- Leads air from a fan to the barrel of a mist sprayer, inside a closed aluminium housing.
- Datum: fan's outlet face z = 0, on the common axis, in mm.
- Fan: 120 square, 116 opening, M4 screws at ±52.5 both ways.
- The barrel's plate is at z 150, with an opening of 89.
- The housing leaves 164 between flats. Cables pass 72 below the axis.
- An 8 mm hose runs under the fan beside the cables, climbs at about 40° to the axis through the duct's lower wall at z 75, and bends onto the axis with a radius of about 45.
- Air pressure about 4 mbar. Disinfectant mist and washing.
- 100 a year, for several years.

The air has to narrow from 116 to 89 mm without a step. Over the full length that is a straight cone with about 5° of slope per side. The slope also lets the part leave a mould easily, with no extra draft.

Polypropylene withstands disinfectant, and 4 mbar asks for hardly any strength, so a 2 mm wall is enough. Moulding gives a smooth bore and a tight skin. The tool is a large cost at 100 a year and pays only over several years.

A 124 mm square flange, 2 mm thick, shares the fan's four screws and ends 10 mm short of the cables' centre lines. The duct ends at 148.5, which is 1.5 mm short of the barrel's plate. A polypropylene moulding of this length strays by about 0.5 mm, and warmed by 30 °C it grows about 0.5 mm more than the aluminium housing. Together that is 1 mm, so with a gap of only half a millimetre the duct could jam between fan and plate; with 1.5 mm, 0.5 mm is left. The gap opens only into the closed housing, so it costs hardly any air.

The hose enters through a slot in the lower wall, about 12 mm wide and 40 mm long, since the hose crosses the wall at a slant. The slot needs one slide in the tool, and it leaks a little air.

The model, in build123d:

```python
"""Duct. The cone from the fan to the barrel, with a slot for the hose.."""

from math import acos, sin, tan
from typing import NamedTuple
from build123d import *

BODY_REAR = -66
BODY_FRONT = 122
BARREL_ROOT = 95
FAN, FAN_PITCH, FAN_H, FAN_BORE = 120, 105, 38, 116  # 120 mm fan
Z = Vector(0, 0, 1)
PITCH = {3: 0.5, 4: 0.7, 5: 0.8, 6: 1, 8: 1.25, 10: 1.5, 12: 1.75}
CLEAR = {3: 3.4, 4: 4.5, 5: 5.5, 6: 6.6, 8: 9, 10: 11}


def at(point, up=Z, x=None):
    return Location(Plane(Vector(point), x_dir=x, z_dir=up) if x else Plane(Vector(point), z_dir=up))


def corners(w, h, x=0, y=0):
    return [(x + i * w / 2, y + j * h / 2) for i, j in ((1, 1), (-1, 1), (-1, -1), (1, -1))]


def rounded(points, r):
    return [(*p, r) for p in points]


def path(points):
    """The lines (a, b) and arcs (a, middle, b) of a closed outline. A third number rounds a corner, or chamfers it if negative."""
    turns = []
    for before, here, after in zip(points[-1:] + points[:-1], points, points[1:] + points[:1]):
        p, r = Vector(*here[:2]), here[2] if len(here) > 2 else 0
        u, v = (Vector(*before[:2]) - p).normalized(), (Vector(*after[:2]) - p).normalized()
        half = acos(max(-1, min(1, u.dot(v)))) / 2
        if r > 0:
            turns.append((p + u * (r / tan(half)), p + (u + v).normalized() * (r / sin(half) - r), p + v * (r / tan(half))))
        else:
            turns.append((p - u * r, p - v * r) if r else (p,))
    runs = []
    for turn, following in zip(turns, turns[1:] + turns[:1]):
        runs += [turn] * (len(turn) > 1) + [(turn[-1], following[0])] * ((turn[-1] - following[0]).length > 1e-6)
    return runs


def outline(points, plane=Plane.XY):
    edges = [Edge.make_line(*run) if len(run) == 2 else Edge.make_three_point_arc(*run) for run in path(list(points))]
    with BuildSketch(plane) as sketch:
        add(Face(Wire(edges)))
    return sketch.sketch


def turn(section, mode=Mode.ADD):
    """Revolves a section of (r, z) about z."""
    revolve(outline(section, Plane.XZ), Axis.Z, mode=mode)


def prism(points, z0, z1, plane=Plane.XY, mode=Mode.ADD):
    extrude(outline(points, plane.offset(z0)), z1 - z0, dir=plane.z_dir, mode=mode)


def block(w, h, z0, z1, x=0, y=0, r=0, mode=Mode.ADD):
    prism(rounded(corners(w, h, x, y), r), z0, z1, mode=mode)


class Bore(NamedTuple):
    """A drilled hole. kind: "" or "drill" (drill point), "flat" (flat floor), "ream", "tap" or "sink" (for a countersunk screw of size)."""
    at: tuple
    along: Vector
    d: float
    depth: float
    kind: str = ""
    size: float = 0  # a tap's pitch, if it is not coarse

    @property
    def pitch(self):
        return self.size or PITCH[self.d]

    @property
    def drill(self):
        return round(self.d - self.pitch + 0.01, 1) if self.kind == "tap" else round(self.d - (0.2 if self.d < 13 else 0.5), 1) if self.kind == "ream" else self.d

    @property
    def drilled(self):
        return self.depth + (3 * self.pitch if self.kind == "tap" else 0.5 if self.kind == "ream" else 0)

    def section(self):
        r, core = self.d / 2, self.drill / 2
        mouth = [(1.12 * self.size, 0), (r, 1.12 * self.size - r)] if self.kind == "sink" else [(r, 0)]
        pilot = [(core, self.depth), (core, self.drilled)] if core < r else []
        return [(0, 0), *mouth, (r, self.depth), *pilot, (0, self.drilled + (0 if self.kind == "flat" else 0.6 * core))]


def drill(bores):
    add([Solid.revolve(outline(b.section(), Plane.XZ).face(), 360, Axis.Z).moved(at(b.at, b.along)) for b in bores], mode=Mode.SUBTRACT)


def bores(points, z, way, d, depth, kind="", size=0):
    return [Bore((x, y, z), way, d, depth, kind, size) for x, y in points]


FAN_SCREWS = corners(FAN_PITCH, FAN_PITCH)
BARREL_BORE = BARREL_ROOT - 6
DUCT_L, DUCT_FLANGE, DUCT_WALL = BODY_FRONT - BODY_REAR - FAN_H - 1.5, 2, 2  # it ends 1.5 short of the barrel's plate, since the moulding strays and grows when warm
DUCT_SLOT_Z = 75

with BuildPart() as part:
    block(FAN + 4, FAN + 4, 0, DUCT_FLANGE, r=10)
    turn([(0, 0), (FAN / 2 + 1.5, 0), (FAN / 2 + 1.5, DUCT_FLANGE), (FAN_BORE / 2 + DUCT_WALL - 0.2, DUCT_FLANGE, 0.8), (BARREL_BORE / 2 + DUCT_WALL, DUCT_L), (0, DUCT_L)])
    turn([(0, 0), (FAN_BORE / 2, 0), (BARREL_BORE / 2, DUCT_L), (0, DUCT_L)], Mode.SUBTRACT)
    loft([outline(rounded(corners(w, w + 28, 0, DUCT_SLOT_Z), w / 2), Plane.XZ.offset(y)) for w, y in ((11, 30), (13, 70))], mode=Mode.SUBTRACT)
    drill(bores(FAN_SCREWS, 0, Z, CLEAR[4], DUCT_FLANGE))

result = part.part
```
